This post stands inside each flank of an exoskeleton's hip frame. It holds the trunk wing that embraces the wearer, and the machine is hoisted by its top.

Heights count from the hip axis, and sideways positions from the post's centre line.
- Frame: the post's outer face is clamped to a side bar by four M5 screws from outside, at ±9 mm and heights 81 and 99 mm. They reach 10 mm into the post.
- Wing: three M5 screws from inside, on the centre line at 90, 130 and 168 mm. A rib of the wing closes round the post's edges.
- Controller, on the right side only: two M4 screws from outside at 156 and 180 mm.
- Top, below 220 mm: a DIN 580 M8 lifting eye with a 20 mm collar, pulled up with 600 N.
- The hip's 60 N m passes through the post into the wing.
- Forty a year; both sides should be alike.

The eye sets the thickness: its 20 mm collar should sit fully on the end, so the post is 20 mm thick. That also gives the frame screws their 10 mm of thread, twice their diameter.

At the foot the post is 34 mm wide, which leaves 5.5 mm of metal outside the four screw holes. Above them it narrows to 22 mm to save weight. If the whole 60 N m reaches the neck, the section through an M5 hole sees 60,000 / 1,594 = 38 MPa.

The top is at 205 mm. The M8 thread goes 15 mm down, and its drilled end stops above the controller's upper screw. All screws bite directly into the metal, so no nuts press on the wearer. Both posts get the controller's holes and are the same part.

7075-T6 holds these threads well. The outline is milled from plate, the eye's thread is cut in a jig, and the part is anodised.

CAD program (CadQuery, mm):

```python
"""Upright, lying on its inner face: x from the centre line, y up from the hip axis, z outward."""

import cadquery as cq

PITCH = {3: 0.5, 4: 0.7, 5: 0.8, 8: 1.25}
FRAME_Z = 90
FRAME_ROWS = (-9, 9)
DEPTH_HOLES = (-61, -43, -25, -7, 11)
DEPTH_SCREWS = DEPTH_HOLES[1:3]
UPRIGHT_X, UPRIGHT_W, UPRIGHT_T, UPRIGHT_Z = sum(DEPTH_SCREWS) / 2, 34, 20, (70, 205)
UPRIGHT_NECK, UPRIGHT_SHOULDER = 22, (110, 122)
WING_SCREWS, CASE_SCREWS, EYE_THREAD_L = (90, 130, 168), (156, 180), 15


def blind_thread(plane, d, length):
    """Tapped hole along a workplane's normal, drilled three pitches deeper."""
    thread = plane.circle(d / 2).extrude(length)
    drill = plane.circle((d - PITCH[d]) / 2).extrude(length + 3 * PITCH[d])
    return thread.union(drill)


BLOCK_HOLES = [(x, FRAME_Z + z) for x in DEPTH_SCREWS for z in FRAME_ROWS]
UPRIGHT_HOLES = [(x - UPRIGHT_X, z) for x, z in BLOCK_HOLES] + [(0, z) for z in WING_SCREWS]

foot, neck = UPRIGHT_W / 2, UPRIGHT_NECK / 2
edge = [(foot, UPRIGHT_Z[0]), (foot, UPRIGHT_SHOULDER[0]), (neck, UPRIGHT_SHOULDER[1]), (neck, UPRIGHT_Z[1])]
shoulders = cq.selectors.BoxSelector(
    (-foot - 1, UPRIGHT_SHOULDER[0] - 1, -1),
    (foot + 1, UPRIGHT_SHOULDER[1] + 1, UPRIGHT_T + 1),
)

upright = (
    cq.Workplane("XY")
    .polyline(edge + [(-x, y) for x, y in edge[::-1]])
    .close()
    .extrude(UPRIGHT_T)
    .edges("|Z")
    .edges(shoulders)
    .fillet(10)
    .edges("|Z")
    .edges("<Y")
    .fillet(3)
    .edges("|Z")
    .edges(">Y")
    .fillet(1)
)
upright = upright.cut(cq.Workplane("XY").pushPoints(UPRIGHT_HOLES).circle(5 / 2).extrude(UPRIGHT_T))
upright = upright.cut(cq.Workplane("XY").pushPoints([(0, z) for z in CASE_SCREWS]).circle(4 / 2).extrude(UPRIGHT_T))
upright = upright.cut(blind_thread(cq.Workplane("XZ", origin=(0, UPRIGHT_Z[1], UPRIGHT_T / 2)), 8, EYE_THREAD_L))

result = upright
```
